- Job: the fixed blade and front frame of a hand-held cable cutter. It holds a 52 mm cable, which enters from the side.
- Datum: handle pivot at (0, 0); z = 0 is the shear plane, with z forwards. Sizes in mm.
- The moving blade slides 0.05 behind z = 0. It turns on a 10 mm bolt at (1.5, 88.5), which is pressed into this blade with a 10.03 seat and whose head bears at z = 6.3.
- Handle pin, 7.95 diameter, at (0, 0). Lock knob stem, 7.9 diameter, at (23.5, -2); its head starts at z = 6.4, and its 2.5 ball clicks in 5.8 above and below the axis.
- Housing spacers with spigots at (-10, 13.5), 6.9 diameter and slipped in, and at (39, 13.5) and (34.5, -9.5), 7.02 diameter and pressed in. Their M5 screws have 9.5 heads that seat at z = 4.
- A 3 mm pin, 10 long, at (12, 15) must stand 6.8 out of the back.
- Load: 9.2 kN from the cable, acting 24 mm from the bolt's axis.
- Outdoor use; must be resharpened.
- 8,000 a year.

An edge that shears copper and can be reground calls for hardened tool steel, here O1. The curved outline is drop forged with 6° draft, then machined, hardened and ground on the flat back.

The jaw is 53 mm round, 1 mm over the cable, and its lip falls away to leave a 52.7 mm mouth. The back of the hook is about 35 mm wide beside the jaw, where it carries the cable's load round to the bolt. The body is 6 mm thick, which keeps it under the knob's head.

The bevel rises at 45° from a 0.2 mm land and faces forwards, so sharpening never touches the sliding face. Only a 14 mm pad under the bolt's head stands 0.3 mm proud, so the length that sets the blades' play is ground on a small area.

The screw heads sit in recesses 10 mm wide and 2 mm deep. Two cone seats take the knob's ball, and two cone marks show locked and open.

The model, in FreeCAD:

```python
"""Hook blade."""

import math
import FreeCAD as App
import Part
from FreeCAD import Vector


def polar(length, angle):
    return Vector(length * math.cos(math.radians(angle)), length * math.sin(math.radians(angle)), 0)


PIVOT = Vector(1.5, 88.5, 0)
COLLARS = [(-10, 13.5), (39, 13.5), (34.5, -9.5)]
KNOB = Vector(23.5, -2, 0)
HOOK_T = 6
DRAFT, POCKET_DRAFT = 6, 25
BOSS_R, PIVOT_D = 9.5, 10
EDGE_LAND = 0.2
HOOK_EDGE_ANGLE = 45
JAW_R, JAW_WAY, LIP_WAY, LIP_L = 26.5, -75, -82, 18  # the lip falls away from the jaw and leaves a mouth of 52.7
BACK_R, BACK_WAY, BACK_END = 50.5, -60, -36
JAW = PIVOT + polar(BOSS_R + JAW_R, JAW_WAY)
BACK = PIVOT + polar(BACK_R - BOSS_R, BACK_WAY)
THROAT = BACK + polar(BACK_R, BACK_END) + polar(29.5, BACK_END - 90)
LIP = JAW + polar(JAW_R, LIP_WAY) + polar(LIP_L, LIP_WAY - 90)
FOOT_LEFT, FOOT_BOTTOM = -18, -16.5
FOOT = [(LIP.x, LIP.y, 25), (FOOT_LEFT, 20.5, 7), (FOOT_LEFT, -4, 3), (25, FOOT_BOTTOM, 10), (45, FOOT_BOTTOM, 4), (THROAT.x, THROAT.y, 15)]
PAD_R, PAD_H = 7, 0.3  # a ground seat under the bolt's head
HOOK_ROUND = 1.5
BEVEL_FOOT_R, BEVEL_TOP_R, BEVEL_SHIFT = 24.5, 35, (2.5, 0.5)
HOOK_EDGE = (84, -130)  # from and to, round the jaw
HOOK_POCKETS, POCKET_RADII, POCKET_DEPTH = [(3, 52), (-55, -3)], (34.5, 45.5), 1.2
LABEL, LABEL_SIZE, LABEL_DEPTH = (13, 12.5), (25, 11), 0.6
MARK_SPAN, MARK_D = 25, 4  # the marks for open and locked
MARKS = [KNOB + polar(MARK_SPAN / 2, a) for a in (0, 180)]
SPIGOT_D = 7
MOUTH = 0.6
SINK_D = 10
SINK_DEPTH = 2
PIN_D = 8
STOP_PIN_D = 3
BALL_R = 5.8
SEAT_D = 2
SEATS = [KNOB + polar(BALL_R, a) for a in (90, 270)]
FEED_REST, FEED_REST_DEPTH = (12, 15), 3.2  # blind hole in the back for the 3 mm pin

UP, DOWN = Vector(0, 0, 1), Vector(0, 0, -1)
TOP = Vector(0, 0, HOOK_T)


def arc(centre, radius, start, end):
    return Part.Arc(*[centre + polar(radius, a) for a in (start, (start + end) / 2, end)]).toShape()


def rounded(start, corners, end):
    """Straight lines through the corners, each rounded to its radius."""
    points = [start, *[Vector(x, y, 0) for x, y, _ in corners], end]
    edges = []
    here = start
    for before, point, after, (_, _, radius) in zip(points, points[1:], points[2:], corners):
        u, v = (before - point).normalize(), (after - point).normalize()
        half = u.getAngle(v) / 2
        setback = radius / math.tan(half)
        first, last = point + u * setback, point + v * setback
        middle = point + (u + v).normalize() * (radius / math.sin(half) - radius)
        edges += [Part.makeLine(here, first), Part.Arc(first, middle, last).toShape()]
        here = last
    return edges + [Part.makeLine(here, end)]


def drafted(outline, height, draft):
    """A solid on a smooth anticlockwise outline, with walls that lean inwards by the draft."""
    inset = abs(height) * math.tan(math.radians(draft))
    walls, rim = [], []
    for edge in outline:
        first, last = edge.ParameterRange
        foot_start, foot_end = edge.valueAt(first), edge.valueAt(last)
        start, middle, end = [
            edge.valueAt(u) + UP.cross(edge.tangentAt(u)) * inset + UP * height
            for u in (first, (first + last) / 2, last)
        ]
        if isinstance(edge.Curve, Part.Circle):
            rim.append(Part.Arc(start, middle, end).toShape())
            slope = Part.makeLine(foot_start, start)
            walls.append(slope.revolve(edge.Curve.Center, edge.Curve.Axis, math.degrees(last - first)))
        else:
            rim.append(Part.makeLine(start, end))
            walls.append(Part.Face(Part.makePolygon([foot_start, foot_end, end, start, foot_start])))
    caps = [Part.Face(Part.Wire(outline)), Part.Face(Part.Wire(rim))]
    return Part.makeSolid(Part.makeShell(walls + caps))


def bevel(land, angle, height=HOOK_T + 0.5):
    """What a bevel takes off the metal round the jaw."""
    rise = math.tan(math.radians(angle))
    r, z = JAW_R - 0.15, land - 0.15 * rise
    corners = [Vector(r, 0, z), Vector(r + height / rise, 0, z + height), Vector(r, 0, z + height), Vector(r, 0, z)]
    ring = Part.Face(Part.makePolygon(corners)).revolve(Vector(0, 0, 0), UP, HOOK_EDGE[0] - HOOK_EDGE[1])
    ring.rotate(Vector(0, 0, 0), UP, HOOK_EDGE[1])
    ring.translate(JAW)
    return ring


def boss(centre):
    """The pivot boss, which keeps its full thickness where the bevel runs out."""
    return Part.makeCone(BOSS_R + 1.5, BOSS_R + 0.2, HOOK_T + 2, centre)


def hook_outline():
    return rounded(JAW + polar(JAW_R, LIP_WAY), FOOT, BACK + polar(BACK_R, BACK_END)) + [
        arc(BACK, BACK_R, BACK_END, BACK_WAY + 180),
        arc(PIVOT, BOSS_R, BACK_WAY + 180, JAW_WAY + 360),
        arc(JAW, JAW_R, JAW_WAY + 180, LIP_WAY),
    ]


def slot(centre, span, radius):
    """A slot along x, with the span between the centres of its ends."""
    x, y = Vector(span / 2, 0, 0), Vector(0, radius, 0)
    return Part.Wire([
        Part.makeLine(centre - x + y, centre + x + y),
        arc(centre + x, radius, 90, -90),
        Part.makeLine(centre + x - y, centre - x - y),
        arc(centre - x, radius, 270, 90),
    ])


def pocket(start, end):
    inner, outer = POCKET_RADII
    r = 2.5
    near, far = inner + r, outer - r
    a, b = math.degrees(math.asin(r / near)), math.degrees(math.asin(r / far))
    low, high = math.sqrt(near**2 - r**2), math.sqrt(far**2 - r**2)
    return [
        arc(Vector(0, 0, 0), outer, start + b, end - b),
        arc(polar(far, end - b), r, end - b, end + 90),
        Part.makeLine(polar(high, end), polar(low, end)),
        arc(polar(near, end - a), r, end + 90, end - a + 180),
        arc(Vector(0, 0, 0), inner, end - a, start + a),
        arc(polar(near, start + a), r, start + a + 180, start + 270),
        Part.makeLine(polar(low, start), polar(high, start)),
        arc(polar(far, start + b), r, start - 90, start + b),
    ]


def label_outline():
    x, y = LABEL_SIZE[0] / 2, LABEL_SIZE[1] / 2
    start = Vector(0, -y, 0)
    return rounded(start, [(x, -y, 1.5), (x, y, 1.5), (-x, y, 1.5), (-x, -y, 1.5)], start)


def hook_forging():
    """The hook in front of the shear plane, as forged, but with the bolt's pad already at its ground height."""
    middle = JAW - Vector(JAW_R, 0, 0)
    wedge = Part.makeLoft(
        [
            slot(middle, 2 * JAW_R, BEVEL_FOOT_R),
            slot(middle + Vector(*BEVEL_SHIFT, HOOK_T), 2 * JAW_R, BEVEL_TOP_R),
        ],
        True,
        False,
    ).cut(boss(PIVOT))
    hook = drafted(hook_outline(), HOOK_T, DRAFT)
    hook = hook.makeFillet(HOOK_ROUND, [e for e in hook.Edges if e.BoundBox.ZMin > HOOK_T - 0.01])
    hook = hook.cut(wedge)
    for start, end in HOOK_POCKETS:
        recess = drafted(pocket(start, end), -POCKET_DEPTH, POCKET_DRAFT)
        recess.translate(BACK + TOP)
        hook = hook.cut(recess)
    label = drafted(label_outline(), -LABEL_DEPTH, POCKET_DRAFT)
    label.translate(Vector(*LABEL, HOOK_T))
    hook = hook.cut(label)
    pad = Part.makeCone(PAD_R, PAD_R - PAD_H * math.tan(math.radians(DRAFT)), PAD_H, PIVOT + TOP)
    return hook.fuse(pad).removeSplitter()


def hole(point, diameter):
    """A drill right through the hook."""
    return Part.makeCylinder(diameter / 2, HOOK_T + 2, point + DOWN)


hook = hook_forging().cut(bevel(EDGE_LAND, HOOK_EDGE_ANGLE))

mouth_r = PIVOT_D / 2 + MOUTH
hook = hook.cut(hole(PIVOT, PIVOT_D))
hook = hook.cut(Part.makeCone(mouth_r, 0, mouth_r, PIVOT + Vector(0, 0, HOOK_T + PAD_H), DOWN))
hook = hook.cut(Part.makeCylinder(STOP_PIN_D / 2, FEED_REST_DEPTH, Vector(*FEED_REST, 0)))
for point in (Vector(0, 0, 0), KNOB):
    hook = hook.cut(hole(point, PIN_D))
for x, y in COLLARS:
    hook = hook.cut(hole(Vector(x, y, 0), SPIGOT_D))
    hook = hook.cut(Part.makeCylinder(SINK_D / 2, SINK_DEPTH, Vector(x, y, HOOK_T), DOWN))
for points, diameter, depth in (
    (MARKS, MARK_D, MARK_D / 2 * math.tan(math.radians(30))),
    (SEATS, SEAT_D, SEAT_D / 2),
):
    for point in points:
        hook = hook.cut(Part.makeCone(diameter / 2, 0, depth, point + TOP, DOWN))

result = hook.removeSplitter()
Part.show(result)
```
